If control fails, a robot's lower arm must land softly on a lug of its frame. The part sits on a flat pad on the arm. Take the pad's M6 thread as the datum.

- The pad reaches 22 mm to each side, 34 up and 24 down.
- A cast tooth stands 8 mm out of it, 30 wide and 14 high, centred 16 mm below the thread.
- The lug comes from below and should touch 32.5 mm below the thread. It begins 3.5 mm out from the pad's face, and reaches 18 mm to one side of the thread and past the pad on the other.

The motor's peak torque presses with 9.7 kN. In normal work there is no contact. Expect gear oil and spatter. 1,000 a year.

The lug must meet something soft before it meets the pad, so the block, 42 x 66 mm and 12 mm thick, hangs 9 mm over the pad's lower edge. That lip would fold away by itself. A pocket in the back therefore fits over the cast tooth, which leaves about 10 mm of rubber between tooth and lug and takes the push off the screw.

NBR stands the gear oil, and a mould gives block, pocket and screw hole in one shot. The sides lean by 8° to leave the mould, and the front edge is rounded by 3 mm.

The 7.8 mm hole grips an 8 mm spacer sleeve, so the screw tightens on metal; its head lies sunk in a tapered recess. The lug begins 3.5 mm out, so it faces only the outer 4.5 mm of the 8 mm tooth. At 9.7 kN the rubber between them sees about 72 MPa over 30 x 4.5 mm. That is for a rare emergency only, and must be tested; the block is changed after each such landing.

The part in FreeCAD (millimetres):

```python
"""Damper."""

import math

import FreeCAD as App
import Part
from FreeCAD import Vector

Z = Vector(0, 0, 1)
DAMPER = (42, 66, 12)
DAMPER_TOOTH, TOOTH_H = (30, 14, 3, 0, -16), 8  # cast on the pad; it backs the lip


def oblong(width, height, radius, x=0, y=0, z=0):
    dx, dy = width / 2 - radius, height / 2 - radius
    corners = [
        Part.makeCircle(radius, Vector(x + i * dx, y + j * dy, z), Z, angle, angle + 90)
        for i, j, angle in ((-1, -1, 180), (1, -1, 270), (1, 1, 0), (-1, 1, 90))
    ]
    edges = []
    for k, corner in enumerate(corners):
        edges.append(Part.makeLine(corners[k - 1].Vertexes[-1].Point, corner.Vertexes[0].Point))
        edges.append(corner)
    return Part.Wire(edges)


def tapered(width, height, radius, x, y, length, taper):
    inset = length * math.tan(math.radians(taper))
    bottom = oblong(width, height, radius, x, y)
    top = oblong(width - 2 * inset, height - 2 * inset, radius - inset, x, y, length)
    return Part.makeLoft([bottom, top], True, True)


def drum(d, start, end, x=0, y=0):
    return Part.makeCylinder(d / 2, end - start, Vector(x, y, start))


def cone(d0, d1, start, end, x=0, y=0):
    return Part.makeCone(d0 / 2, d1 / 2, end - start, Vector(x, y, start))


def damper_tooth():
    return tapered(*DAMPER_TOOTH, TOOTH_H, 3)


damper = tapered(*DAMPER[:2], 7, 0, 0, DAMPER[2], 8)
damper = damper.makeFillet(3, [e for e in damper.Edges if e.CenterOfMass.z > DAMPER[2] - 0.01])
for tool in (drum(7.8, 0, 6), cone(13, 15, 6, DAMPER[2]), damper_tooth()):
    damper = damper.cut(tool)

result = damper
Part.show(result)
```
